- Keeps grit and water out of a pedal's crank-end ball bearing, and grease in.
- Measure from the rim of the bearing cup toward the crank.
- The cup's rim, 17.2 to 19.5 mm across, is the inner stop.
- The nylon body's bore is 19.7 mm, and narrows to 19.35 mm over the last 0.5 mm before the cup's rim. The seal must stay in it and turn with it.
- The spindle stands still inside: a ground, blackened land of 15 mm, usable up to 2.7 mm. Beyond that a fillet rises to an 18 mm collar, whose face is at 3.5 mm.
- The seal goes in first, from the crank end. The spindle then passes through it, thin end leading.
- Speed: about 100 rpm, with no pressure but splashes.
- Lithium grease on one side; rain, mud and salt on the other.
- 40,000 a year.

There is 3.5 mm between cup and collar, so the ring is 2.5 mm high and keeps 1 mm from the collar. Nitrile rubber stands the grease, and compression moulding suits so small a section.

The outer band is 20.1 mm across, so the bore squeezes it by 0.2 mm all round and holds it. A 0.4 mm lead-in helps it enter. From the band's inner end a thin web slopes to a lip of 14.5 mm, which the land stretches by 0.25 mm all round. The lip points toward the crank, so splashes press it onto the land.

A flat 0.5 mm wide gives the lip a definite contact, within the usable part of the land. The mould parts at the end face next to the cup, which keeps flash off both lip and band.

The model, in CadQuery:

```python
"""Seal. As moulded: the band is squeezed by the bore, and the lip by the spindle's land.

z = 0 is the end toward the crank; the end at z = SEAL_H lies against the cup's rim, from which the brief measures.
"""

import cadquery as cq

MOUTH_D = 19.7
LAND_D = 15
SEAL_H, SEAL_BAND, SEAL_WEB, SEAL_LEAD, SEAL_SQUEEZE, LIP_SQUEEZE, LIP_FLAT = 2.5, 1.1, 0.8, 0.4, 0.2, 0.25, 0.5

outside, lip = MOUTH_D / 2 + SEAL_SQUEEZE, LAND_D / 2 - LIP_SQUEEZE
band = outside - SEAL_BAND
seal = (
    cq.Workplane("XZ")
    .polyline([
        (outside, 0), (outside, SEAL_H - SEAL_LEAD), (outside - SEAL_LEAD, SEAL_H), (band - LIP_FLAT, SEAL_H), (lip, LIP_FLAT), (lip, 0),
        (lip + SEAL_WEB, 0), (band - SEAL_LEAD / 2, SEAL_H - SEAL_WEB), (band, SEAL_H - SEAL_WEB), (band, 0),
    ])
    .close()
    .revolve(360, (0, 0, 0), (0, 1, 0))
)

result = seal
```
